- Holds a cable clamp beside a robot's tool flange, so that the gripper's hose and cable hang in two short bows.
- Datum: tool axis and the front face of the fixed reducer case, 206 mm across.
- Two M5 threads, 12 deep, in that face: 93 mm from the axis, 8 mm either side of the part's middle.
- Beside them lie 14 mm screw pockets, 48 mm apart between centres, which must stay open.
- Inside 80 mm radius the tool flange turns.
- A fabric cuff wraps the case and stands 4 mm above its face.
- The clamp stands outward, on an M10 stud, 12 long, that points toward the tool axis. Its ring lies 38 mm beyond its seat, and a snagged line may pull it with 100 N.
- Dusty; 300 a year.

The part has to stand on a narrow ring of metal, then reach outward over the cuff. A small block of 6061 flat bar with one milled step does both; a bent strip would offer no depth for the M10 thread.

Its foot runs from 85 to 101 mm radius: 5 mm clear of the turning flange and 2 mm short of the cuff. Beyond that the underside rises 6 mm, which passes the cuff with 2 mm to spare. It is 30 mm wide and fits between the screw pockets.

The outer end stands at 125 mm. Its M10 thread, 16 mm deep, is centred in the 19 mm of height there.

A 100 N pull on the ring tips the block about its foot's edge and loads each M5 screw with about 500 N, well within its preload.

The part in CadQuery (millimetres):

```python
"""Lead arm."""

import cadquery as cq

CLEAR = {3: 3.4, 4: 4.5, 5: 5.5, 6: 6.6, 8: 9, 10: 11, 12: 13.5, 16: 17.5, 24: 26}
LEAD_ARM = [(-85, 0), (-101, 0), (-101, 6), (-125, 6), (-125, 25), (-85, 25)]
LEAD_ARM_WIDTH, LEAD_ARM_SCREWS, LEAD_CLAMP = 30, [(-93, -8), (-93, 8)], (LEAD_ARM[3][0], 0, 15.5)

result = (
    cq.Workplane("XZ")
    .polyline(LEAD_ARM)
    .close()
    .extrude(LEAD_ARM_WIDTH / 2, both=True)
    .faces(">Z")
    .workplane(origin=(0, 0, 0))
    .pushPoints(LEAD_ARM_SCREWS)
    .hole(CLEAR[5])
    .faces("<X")
    .workplane(origin=LEAD_CLAMP)
    .hole(10, 16)
)
```
